Three screw heads and a wiring hole show on the front of a motor drum, in full view of the user. A small cap should hide them, and a repairer must be able to take it off.

Datum: the drum's axis on its flat front. The M2 heads are 4 mm across and 1.6 mm high, at radius 8.3 mm and 0°, 90° and 270°. The central hole is 5.9 mm wide at the front and widens inward; wires turn away behind it, so stay within 1.5 mm of the surface there. An arm 22 mm wide stands out of the same front, its wall at x -3.4, so the cap has only the side beyond that. There is no load apart from fingers. Quantity: 100,000 a year, one for each product.

The arm takes away part of the circle, so the cap is a 24 mm disc cut straight at x -3.3, leaving 0.1 mm to the arm's wall. Its corners have 2 mm radii.

ABS suits a small visible moulding without load. The height follows from the screws: 1.6 mm of head, 0.15 mm of air and a 1.05 mm top give 2.8 mm. The rim is also 1.05 mm thick, and its inside passes the heads with about 0.6 mm to spare at the round side.

A spigot of 5.8 mm enters the central hole by 1 mm and centres the cap, so the adhesive joint needs no jig. The adhesive is thin double-sided tape under the rim; the spigot stays free of glue, so that a repairer can prise the cap off with a thin blade. It is hollow, because a solid peg would leave a sink mark in the middle of the face. A wall of 1 mm would be about as thick as the 1.05 mm face, where about 60% is the usual limit, and could still show as a faint ring. The bore is therefore 4.7 mm at its mouth, which leaves a wall of about 0.6 mm where the spigot meets the face. Beside the arm the bore also takes up to 0.2 mm off the inside of the rim, which keeps nearly 0.9 mm there.

The sides lean 3° and the top edge is rounded by 0.6 mm. Parting at the rim puts the seam against the drum.

CAD program (CadQuery, mm):

```python
"""Roll cap."""

import math
import cadquery as cq

ARM_KINK = 16
RIB = 1
DRAFT = 0.7
GLUE = 0.06  # play of the spigot in the central hole
SPIGOT_WALL = 0.6  # at the face; under 60% of the face's thickness, against a sink mark
SHAFT_HEAD = (9, 1.2)
LEAD_IN = 0.3
ROLL_ROTOR_Z = 9.3
BEAM_ROOT = (-3.4, -18.3)
ROTOR_LENGTH = 15.3
ROLL_CAP = (24, 2.8, 1.05)


def tan(angle):
    return math.tan(math.radians(angle))


DRUM_DRAFT = ARM_KINK + 1  # lean of the wall of the drum's central hole, which widens inward
DRUM_THROAT = SHAFT_HEAD[0] + GLUE - 2 * (ROTOR_LENGTH - ROLL_ROTOR_Z - SHAFT_HEAD[1] + LEAD_IN) * tan(DRUM_DRAFT)


def turned(points):
    """A section (r, z), revolved about Z."""
    return cq.Workplane("XZ").polyline(points).close().revolve(360, (0, 0, 0), (0, 1, 0))


def peg(d, z0, z1, lean=0.0):
    """A round boss or hole along Z: d across at z0, narrowing toward z1."""
    r = d / 2
    return turned([(0, z0), (r, z0), (r - abs(z1 - z0) * tan(lean), z1), (0, z1)])


def cap_body(inset):
    d, height, _ = ROLL_CAP
    r = d / 2 - inset
    x = BEAM_ROOT[0] + 0.1 + inset
    y = math.sqrt(r**2 - x**2)
    plan = (
        cq.Sketch()
        .arc((x, -y), (r, 0), (x, y))
        .segment((x, y), (x, -y))
        .assemble()
        .vertices()
        .fillet(2 - inset)
        .reset()
    )
    return cq.Workplane("XY").placeSketch(plan).extrude(height - inset, taper=3)


cap = (
    cap_body(0)
    .faces(">Z")
    .edges()
    .fillet(0.6)
    .cut(cap_body(ROLL_CAP[2]))
    .union(peg(DRUM_THROAT - GLUE, ROLL_CAP[1] - 0.5, -RIB, DRAFT))  # a hollow spigot in the drum's throat
    .cut(peg(DRUM_THROAT - 2 * SPIGOT_WALL, -RIB, ROLL_CAP[1] - ROLL_CAP[2], DRAFT))
)

result = cap
```
